- Bridges the gap at a turning seam of a robot joint, under a stretched rubber band, so that the band does not rub on the housing.
- Datum: the seam's face. The turning rim has a seat of 148.4 mm from 1.2 to 5 mm.
- The fixed housing has a turned aluminium land of 146.4 mm from 12 to 15 mm, then a shoulder of 150 mm.
- Screw heads turn in the gap between, out to 144 mm diameter.
- The band turns with the rim and presses inward. Its inside should lie level at 148.4 mm.
- Speed 120°/s, to and fro, without lubricant.
- It is fitted over the 150 mm edges after the joint is closed.
- The seam can warm by 50 K after fitting. The ring must not lift off the land.
- Oil mist, IP54. 8,000 a year.

Dry sliding at 2.1 rad/s × 73 mm = 0.15 m/s under light pressure suits PTFE. The neighbours leave a ring 1 mm thick, 146.4 mm inside. Its width of 9.9 mm fills the space from rim to shoulder with 0.1 mm of play.

It must open to pass the 150 mm edge, so it is split. Heat decides how. PTFE grows about 0.107 mm per metre and kelvin more than aluminium, which makes 2.5 mm on this circumference in 50 K. A straight cut of that width would leave an open gap for dirt.

A scarf at 8° solves both. Its kerf is only 0.4 mm wide, but the ends can slide 0.4 / sin 8° = 2.9 mm along each other before they meet. The cut runs about 70 mm round the ring, so the ends always overlap.

The ring is turned from PTFE tube and then cut; no mould is needed for so plain a section.

The model, in build123d:

```python
"""Large slide ring. A PTFE ring over the screw heads, split by a long scarf. The rubber band turns with it, and presses it on the housing's land"""

from build123d import *

HEX_HEAD = {3: (5.5, 2, 7, 0.5), 4: (7, 2.8, 9, 0.8), 6: (10, 4, 12, 1.6)}  # flats, height, washer, its thickness
BAND_SUNK = 0.8
SLIDE_RING_T, SLIDE_RING_SLIT, SCARF = 1, 0.4, 8  # so flat a cut lets the ring grow 2.9 mm, the large one's growth in 58 K
REAR_WALL = 3.5
TIE_POST = (3, 12)
GEAR_SCREWS = 12
RATIO, EFFICIENCY = 101, 0.75  # 200 and 202 teeth, the ring is the output
CORD_ROOM = 1.2
SHIELD_T = 1.3
SEAL_W = 4
WAVE_LEFT = 0.4
SPACER_H = 2.2
BRAKE_PLATE_T = 1
STAR_T = 2
PIN_SHANK = 20
PIN_STROKE = 3
PIN_NECK_D = 2
SPRING_FITTED = 7
DISC_HEIGHT = 7
ENCODER_H, ENCODER_RIM, ENCODER_DROP = 7, 10, 1.6  # the output encoder's case, from the wire plate to its underside and its top
TETHER_GAP = 0.8
LEAF_W = 2.4
LEAF_END = 4
BOARD_T = 1.6
STANDOFF = 20
WIRE_PLATE_T = 1.5


def spaced(count, start=0):
    return [start + k * 360 / count for k in range(count)]


class Seam:
    """A screwed connection. Ten hexagon screws stand in a port below z = 0. Their heads pass through keyholes
    in the next part's rim, and lie in the gap behind it, under a rubber band."""

    def __init__(s, name, **sizes):
        s.name = name
        vars(s).update(sizes)
        s.band_r = s.r - BAND_SUNK
        s.land_r = s.band_r - SLIDE_RING_T  # of a housing, where the slide ring runs
        s.keyhole_d = HEX_HEAD[s.m][2] + 0.5
        s.pilot_r = s.hub_r = s.ring_r - s.keyhole_d / 2 - 0.25
        s.seam_thread = s.seam_screw - s.rim + 1


LARGE_SEAM = Seam("Large", r=75, port_r=73.5, band=15,
                  m=6, seam_screw=18, ring_r=66, rim=5, gap=12, align_screw=14)


class Size:
    """One size of joint module. Its z runs from the output seam to the lid, and its x to the side port."""

    long_screws = {}  # in the port's flanks, where the bosses lie deeper: their angles, by their length

    def __init__(s, output, branch, **sizes):
        vars(s).update(vars(output), branch=branch, **sizes)
        s.rated = round(min(s.motor_torque * RATIO * EFFICIENCY, s.average))  # without end: what the motor gives and the gear bears
        s.cross_z = s.spline_z + s.spline_t  # crossed roller bearing
        s.seat_z = s.cross_z + s.cross_t + s.brim_t  # the gear's seat in the housing
        s.gear_angles, s.out_angles = spaced(GEAR_SCREWS, s.gear_start), spaced(s.out_count, 180 / s.out_count)
        s.cam_r, s.race_r, s.shim_r = s.shaft_r + 1.5, s.shaft_r + 1.6, round(2.8 * s.shaft_r) / 2
        s.floor_z = s.seat_z + s.floor
        s.stack_top = s.stack_z + s.stack
        s.room_z = s.stack_top + s.coil + 2  # underside of the rear wall, and the height of the motor's leads
        s.rear_z = s.room_z + REAR_WALL
        s.front_z = s.spline_z - CORD_ROOM - s.bearing_w  # front bearing: it floats on a wave washer
        s.bearing_z = s.room_z + 1.3 + s.snap[0]  # rear bearing: it locates the shaft both ways
        s.bearing_top = s.bearing_z + s.bearing_w
        s.boss_z = s.bearing_top + 1.5
        s.lip_r = s.cam_r + 1  # where the shaft seal runs
        s.seal_z = s.cross_z + 1.5 + SHIELD_T
        s.land_end = s.seal_z + SEAL_W + 1
        s.star_z = s.bearing_top + SPACER_H + BRAKE_PLATE_T
        s.clutch_z = s.star_z + STAR_T + BRAKE_PLATE_T
        s.shim_z = s.clutch_z + s.clutch[0] * s.clutch[1] + WAVE_LEFT
        s.clip_z = s.shim_z + s.shim_t
        s.pin_r = s.motor_r + 5.5
        s.star_r = s.pin_r - PIN_NECK_D / 2 - 0.4
        s.collar_z = s.star_z - PIN_STROKE - 0.25  # the brake pin's collar, pushed clear of the star
        s.guide_z = s.collar_z - 0.5
        s.spring_z = s.collar_z - PIN_SHANK - SPRING_FITTED
        s.board_z = s.star_z + 7.5
        s.board_top = s.board_z + BOARD_T
        s.board_r, s.board_flat = s.r - s.wall - 1.3, s.pin_r - 0.2
        s.tie_x = s.board_flat + 1 + TIE_POST[0]  # the tie post's outer face
        s.disc_z, s.disc_r = s.board_top + DISC_HEIGHT, s.shaft_r + 9
        s.disc_foot, s.shaft_end = s.disc_z - 4, s.disc_z - 0.5
        s.keyway_r = s.shaft_r - s.keyway[1]
        s.bracket_r = s.disc_r + 6.5
        s.plate_z = s.board_top + STANDOFF
        s.hub_foot, s.tube_end = s.plate_z - ENCODER_H - 4, s.plate_z - 3  # the output encoder's hub
        s.encoder_r, s.encoder_top = s.tube_r + ENCODER_RIM, s.plate_z - ENCODER_DROP
        s.leaf_r, s.leaf_reach = s.encoder_r + TETHER_GAP, s.encoder_r - LEAF_END  # the tether's leaves: from the axis, and half their length
        s.leaf_z = s.encoder_top - LEAF_W
        s.well_z = s.plate_z + WIRE_PLATE_T + s.lid_post


LARGE = Size(
    LARGE_SEAM, LARGE_SEAM, side=94, port=82, blend=6.5, slant_z=148, top_z=185, corner=10, tilt=6,
    post_r=65, posts=(30, 150, 210, 330), lid_post=20,
    wall=3.5, floor=7, window=10, window_angle=11, tie_y=-11.5, long_screws={35: (60, 120, -60, -120), 50: (95, -90)},
    bay=27, loop=(30, 270), loop_h=13, tails=([(22, -27, 10)], [(16, -36, 8)]),
    frame=32, gear_r=71, spline_r=55, pitch_r=41, spline_z=11, spline_t=14, cross_t=24.4, brim_t=3.6,
    gear_m=5, gear_ring=66, gear_start=15, gear_screw=35, out_ring=50, out_count=12, out_seat=3,
    motor_r=42.5, stator_r=31.5, rotor_r=25.5, stack_z=60.5, stack=38, coil=5.5, seal_bore=87, seal_r=21,
    shaft_r=15, shaft_bore=24, bearing_r=21, bearing_w=7, clip_t=1.5, groove_r=14.3, tube_r=11, tube_bore=19,
    snap=(1.5, 2.3, 0.6), keyway=(4, 1.3), spoke=8, board_bore=21, tube_press=0.06,
    clutch=(4, 0.55, 5.5), clutch_force=720, clutch_travel=1.6, shim_t=1, bearing_waves=5, bush=(16, 12),
    average=281, peak=330, speed=120, motor_torque=3.7, gear_grams=2940, motor_grams=1020, bearing_grams=25,
    pin_angle=270, key_angle=150, hub_angle=230, reader_angle=180, lead_angle=90, brake_lead=-90, fuse=None, passes_amps=14,
    capacitors=((41, 29), (27, 33), (9, 49), (41, -31), (27, -32), (12, -34)),
    plugs={"J1": (40.5, -18, 270), "J2": (40.5, -5.5, 270), "J3": (22, -44, 0), "J4": (22, 44, 0), "J5": (36.5, 8.5, 0),
           "J6": (-24, -48, 0), "J7": (-50, 12, 90), "J8": (-6, 45, 0)})


def half_section(*corners):
    """The half section of a round piece. A corner is (r, z), (r, z, chamfer) or (r, z, 0, radius)."""
    with BuildSketch(Plane.XZ) as sketch:
        Polygon(*[c[:2] for c in corners], align=None)
        for r, z, *edge in corners:
            if edge and edge[0]:
                chamfer(sketch.vertices().sort_by_distance((r, z))[0], edge[0])
            elif edge:
                fillet(sketch.vertices().sort_by_distance((r, z))[0], edge[1])
    return sketch.sketch


def ring_section(inner, outer, low, high):
    return half_section((inner, low), (outer, low), (outer, high), (inner, high))


def slide_ring_section(s):
    return ring_section(s.land_r, s.band_r, s.rim, s.band - 0.1)


def scarf_place(s):
    return Pos(0, 0, (s.rim + s.band) / 2) * Rot(SCARF, 0, 0)


s = LARGE

with BuildPart() as ring:
    revolve(slide_ring_section(s), Axis.Z)
    with Locations(scarf_place(s)):
        Box(2 * s.band_r, 2 * s.band_r, SLIDE_RING_SLIT, align=(Align.MIN, Align.CENTER, Align.CENTER), mode=Mode.SUBTRACT)

result = ring.part
```
